The saw bar is clamped to a swinging holder, and something has to go between them to support the bar and bring chain oil to it.

Set out from the sprocket's axis, with y along the bar: the holder's flat pad starts at y = 56 and lies 4 mm below the bar's underside. Two M10 studs stand at y = 88 and 132. Oil comes up through the pad at (19, 76), and the bar has a 4 mm oil hole at the same place when it is in mid-position. To tension the chain, the bar slides 7 mm either way along y. Its edges are at about x = ±33, and the chain that runs round them hangs 1 mm below its underside.

Oil must reach the bar at every setting. 100 a year.

Since the bar moves and the oil supply does not, the oil passage has to be long rather than round. A slot 18 mm long and 4 mm wide, centred on (19, 76), covers the bar's hole over the full ±7 mm.

The rest is a flat spacer, laser cut from 4 mm S355, tumbled to take off burrs and blackened. Burrs would hold the bar off its seat and let oil escape. Four millimetres brings the bar level with the sprocket and holds the chain 3 mm clear of the pad.

It is 56 mm wide, so its edges stay about 5 mm inside the bar's and cannot touch the chain. It runs from y = 58 to 156, supporting the bar beyond both studs. The 10.5 mm stud holes locate it, and no other fastening is needed. At least 7 mm of metal surrounds the slot to keep the oil in.

The part in build123d (millimetres):

```python
"""Bar seat."""

import cmath
import math
from build123d import *

Z = (0, 0, 1)
PAD_Y = 56
SEAT_Z = 108
BAR_Z = 112
STUDS = [(0, 88), (0, 132)]
OIL_HOLE = (19, 76)
ECCENTRIC = 7


def polar(r, angle, about=(0, 0)):
    return about[0] + r * math.cos(math.radians(angle)), about[1] + r * math.sin(math.radians(angle))


def tangent(a, b):
    """Ends of the straight from circle a to circle b, each (x, y, r); a positive r lies on its left."""
    p, q = complex(*a[:2]), complex(*b[:2])
    out = -1j * cmath.rect(1, cmath.phase(q - p) - math.asin((b[2] - a[2]) / abs(q - p)))
    return [Vector(v.real, v.imag) for v in (p + a[2] * out, q + b[2] * out)]


def wrap(circles):
    """The face inside a string laid anticlockwise round circles: r < 0 is a hollow, no r a sharp corner."""
    circles = [(*c, 0)[:3] for c in circles]
    runs = [tangent(a, b) for a, b in zip(circles, circles[1:] + circles[:1])]
    edges = []
    for (a, b), (c, _) in zip(runs, runs[1:] + runs[:1]):
        edges.append(Edge.make_line(a, b))
        if (c - b).length > 1e-6:
            edges.append(Edge.make_tangent_arc(b, b - a, c))
    return Face(Wire(edges))


def outline(corners):
    """The face inside anticlockwise corners (x, y) or (x, y, fillet radius)."""
    circles = []
    for before, corner, after in zip(corners[-1:] + corners, corners, corners[1:] + corners[:1]):
        a, b, c = (complex(*p[:2]) for p in (before, corner, after))
        turn = cmath.phase((c - b) / (b - a))
        r = math.copysign((*corner, 0)[2], turn)
        centre = b + (b - a) / abs(b - a) * r * (1j - math.tan(turn / 2))
        circles.append((centre.real, centre.imag, r))
    return wrap(circles)


def plate(face, t, z=0):
    extrude(face.moved(Location((0, 0, z))), t, dir=Z)


def holes(d, *points):
    with Locations(*points):
        Hole(d / 2)


def slot(length, width, at, angle=0):
    """A round-ended cut through a plate."""
    ends = [(*polar(s * (length - width) / 2, angle, at), width / 2) for s in (-1, 1)]
    extrude(wrap(ends), 100, both=True, mode=Mode.SUBTRACT)


def rectangle(x0, x1, y0, y1, r=0):
    return outline([(x0, y0, r), (x1, y0, r), (x1, y1, r), (x0, y1, r)])


with BuildPart() as p:
    plate(rectangle(-28, 28, PAD_Y + 2, 156, 6), BAR_Z - SEAT_Z)
    holes(10.5, *STUDS)
    slot(4 + 2 * ECCENTRIC, 4, OIL_HOLE, 90)  # feeds the bar at every tension

result = p.part
```
